A hollow actuator rod needs an end that a cross pin can hold. The rod can't turn in its actuator, and its thread ends at no particular angle, yet the pin has to lie exactly across.

Datum: the pin's axis, z up into the rod.
- Rod: stainless tube, 20 outside, M18 x 1 inside for 12 mm, its end face at z 5.
- Pin: 6 mm. Spacers on it leave 20.4 mm for the part.
- With the rod fully in, the guide on the tip of the lead screw comes down to z 15. The screw head in its middle, 7.6 across, comes down to z 12.8.
- A heel panel lies 23 mm from the pin, and the part swings past it.
- 940 N, push and pull, reversing on every cycle. 2,000 a year.

If the hole went through the rod's thin wall, the pin would bear on 1.5 mm of steel a side. A solid plug gives it the full 20 mm, at about 8 MPa, so aluminium is enough. I turn it from 6061-T6 bar in one chucking and ream the eye in a jig.

The spigot is M18 x 1 and 10 long, with a relief 2 wide under the shoulder so that it can seat. The angle is set on assembly: screw the plug home with threadlocker, then back it off until the eye lies across. Half a turn is always enough, which costs at most 0.5 mm of length.

The spigot ends at z 15, where the guide just reaches it. A recess 9 across and 2.5 deep takes the screw head with 0.3 to spare. Below the pin the body runs on for 8 mm, so 5 mm of metal holds the pull, and its corner stays within 13 mm of the pin, well clear of the heel panel.

CAD program (FreeCAD, mm):

```python
"""Rod plug. It carries the whole eye. Once the rod is tight on its nut, the plug is screwed home with threadlocker and backed off, half a turn at most, until the eye lies across."""

import FreeCAD as App
import Part
from FreeCAD import Vector

PIN_HOLE = 6.05
ROD_D, ROD_TIP = 20, 8
ROD_THREAD = 18
ROD_SPIGOT = 10
ROD_RELIEF = (16.6, 2)
PLUG_SHOULDER, PLUG_RECESS = 5, (9, 2.5)  # above the eye; room for the guide screw's head
EDGE = 0.5


def turned(profile):
    """A solid of revolution about z, from corners (radius, z)."""
    points = [Vector(r, 0, z) for r, z in profile]
    face = Part.Face(Part.makePolygon(points + points[:1]))
    return face.revolve(Vector(0, 0, 0), Vector(0, 0, 1), 360)


PLUG_TOP_Z = PLUG_SHOULDER + ROD_SPIGOT


def plug_profile():
    r, crest, neck, relief, recess, floor = ROD_D / 2, ROD_THREAD / 2, ROD_RELIEF[0] / 2, PLUG_SHOULDER + ROD_RELIEF[1], PLUG_RECESS[0] / 2, PLUG_TOP_Z - PLUG_RECESS[1]
    return [(0, floor), (recess, floor), (recess, PLUG_TOP_Z), (crest - EDGE, PLUG_TOP_Z), (crest, PLUG_TOP_Z - EDGE), (crest, relief), (neck, relief), (neck, PLUG_SHOULDER),
            (r, PLUG_SHOULDER), (r, EDGE - ROD_TIP), (r - EDGE, -ROD_TIP), (0, -ROD_TIP)]


plug = turned(plug_profile())
plug = plug.cut(Part.makeCylinder(PIN_HOLE / 2, 2 * ROD_D, Vector(0, -ROD_D, 0), Vector(0, 1, 0)))

result = plug
Part.show(result)
```
